- Grips one side of a steel pin, 2.5 to 3.5 mm in diameter, and centres it.
- Datum: the jaw's seat face on the gripper's centreline, distances outwards and ahead.
- Jaw: a tang 5 x 6.96 mm, its corners rounded to a 1.6 mm radius, stands 4.5 mm ahead of the seat, its outer face 12.3 mm out when open. An M2.5 thread enters that face 2 mm ahead of the seat.
- Travel: 2 mm inwards under load, 2.15 mm when empty; opposite fingers must not meet.
- The pin's centre lies on the centreline, 9.2 mm ahead.
- Load at the pin: 30 N outwards or, separately, 83 N sideways.
- Room: up to 14.9 mm ahead of the seat and 17 mm thick. The outer end, with screw head, stays within 19 mm of the centreline.
- Users replace it with one key. 2,000 a year.

A 90 degree V, 1.4 mm deep, is the simplest shape that centres a range of pins. The gripping face stands 2.2 mm out when open, so empty fingers stop 0.1 mm apart. After 2 mm of travel the V's root is 1.6 mm out, which grips pins down to 2.3 mm; its flanks reach up to 3.9 mm.

I mill it from C45 bar and blacken it. It is 12.5 mm wide, 11 long and 12.2 thick. The outer side slopes away toward the tip for access, with 1.5 mm of steel left between the V's root and the slope.

A 5.2 x 7 mm socket, 4.7 deep, fits over the tang. The screw draws the tang against a 2.4 mm outer wall; the 0.2 mm of spare length lies on the inner side. At 30 N the tipping moment asks about 30 x 9 / 1.8, or 150 N, of the screw, which an M2.5 carries easily.

The part in CadQuery (millimetres):

```python
"""Finger. x counts outwards from the gripping face, which stands 2.2 mm off the gripper's centreline
when open; y = 0 is the seat, and the tip points to -y."""

import cadquery as cq

EDGE = 0.2
JAW_X = 12.3
TANG_L = 5
TANG_W = 7
TANG_H = 4.5
FINGER_SCREW_Y = -2
FINGER_X = 2.2
FINGER_W, FINGER_L, FINGER_T = 12.5, 11, 12.2
FINGER_HEEL, FINGER_TIP = 4.7, 1.3
NOTCH_Y, NOTCH_DEPTH = -9.2, 1.4
FINGER_HOLE_D = 2.7  # for ISO 4762 M2.5
SOCKET_L, SOCKET_DEPTH, SOCKET_R = TANG_L + 0.2, TANG_H + 0.2, 1.4
SOCKET_X = JAW_X - FINGER_X - SOCKET_L / 2


finger = (
    cq.Workplane("XY")
    .polyline([(0, 0), (0, -FINGER_L), (FINGER_TIP, -FINGER_L), (FINGER_W, -FINGER_HEEL), (FINGER_W, 0)])
    .close()
    .extrude(FINGER_T / 2, both=True)
)
notch = (
    cq.Workplane("XY", origin=(0, NOTCH_Y, 0))
    .polygon(4, 2 * NOTCH_DEPTH)
    .extrude(FINGER_T, both=True)
)
finger = finger.cut(notch)

# Socket for the jaw's tang
socket = (
    cq.Workplane("XZ", origin=(SOCKET_X, 0, 0))
    .rect(SOCKET_L, TANG_W)
    .extrude(SOCKET_DEPTH)
    .edges("|Y")
    .fillet(SOCKET_R)
)
socket_rim = cq.selectors.BoxSelector(
    (SOCKET_X - SOCKET_L / 2 - EDGE, -EDGE, -TANG_W / 2 - EDGE),
    (SOCKET_X + SOCKET_L / 2 + EDGE, EDGE, TANG_W / 2 + EDGE),
)
finger = finger.cut(socket).faces(">Y").edges(socket_rim).chamfer(EDGE)

screw_hole = (
    cq.Workplane("YZ", origin=(FINGER_W, FINGER_SCREW_Y, 0))
    .circle(FINGER_HOLE_D / 2)
    .extrude(-(FINGER_W - SOCKET_X))
)
result = finger.cut(screw_hole)
```
